- Closes the underside of a bench robot's cast base, so that dust and loose items stay away from the belt drive and wires inside.
- Sits in a round recess in the foot: 148 mm across and 4.5 mm deep, measured from the foot's lower face. The opening behind it is about 140 mm across.
- Four lugs, level with the recess floor, reach into the opening. Each has an M3 thread, 7 mm deep; they are evenly spaced on a 134 mm circle.
- The foot stands on a flat plate, so nothing may stand below the foot's lower face.
- No load but its own weight. No wires are fixed to it.
- Dry indoor air, IP40.
- It comes off for service.
- 1,500 a year.

The part is a flat lid, so it is a disc laser cut from S235 sheet and zinc plated.

- **Diameter:** 147.4 mm leaves 0.3 mm all round in the 148 mm recess. The disc drops in by hand and still covers the narrow ledge round the 140 mm opening.
- **Thickness:** 2 mm. An M3 countersink for a 3.4 mm hole is 1.66 mm deep, so it fits in the sheet with 0.3 mm of straight hole left. In 1.5 mm sheet the cone would break through and the screw would clamp on an edge.
- **Height:** with flush heads the outer face lies 2.5 mm inside the foot's face, so the base stands on its foot alone.
- **Holes:** four on the 134 mm circle, countersunk after cutting, since the laser makes only straight walls.

The part in CadQuery (millimetres):

```python
"""Bottom plate. z = 0 is the inner face, which lies on the recess floor, 4.5 mm inside the foot's lower face; z points down, out of the base."""

import cadquery as cq

CLEAR = {2.5: 2.9, 3: 3.4, 4: 4.5, 5: 5.5, 6: 6.6, 8: 9}  # ISO 273, medium
SUNK_HEAD = 2.24  # ISO 10642, in diameters

BOTTOM_RECESS = (148, 4.5)
BOTTOM_SCREWS = (134, 4)
BOTTOM_PLATE = 2

plate = (
    cq.Workplane("XY")
    .circle((BOTTOM_RECESS[0] - 0.6) / 2)
    .extrude(BOTTOM_PLATE)
    .faces(">Z")
    .workplane(origin=(0, 0, BOTTOM_PLATE))
    .polarArray(BOTTOM_SCREWS[0] / 2, 0, 360, BOTTOM_SCREWS[1])
    .cskHole(CLEAR[3], SUNK_HEAD * 3, 90)
)

result = plate
```
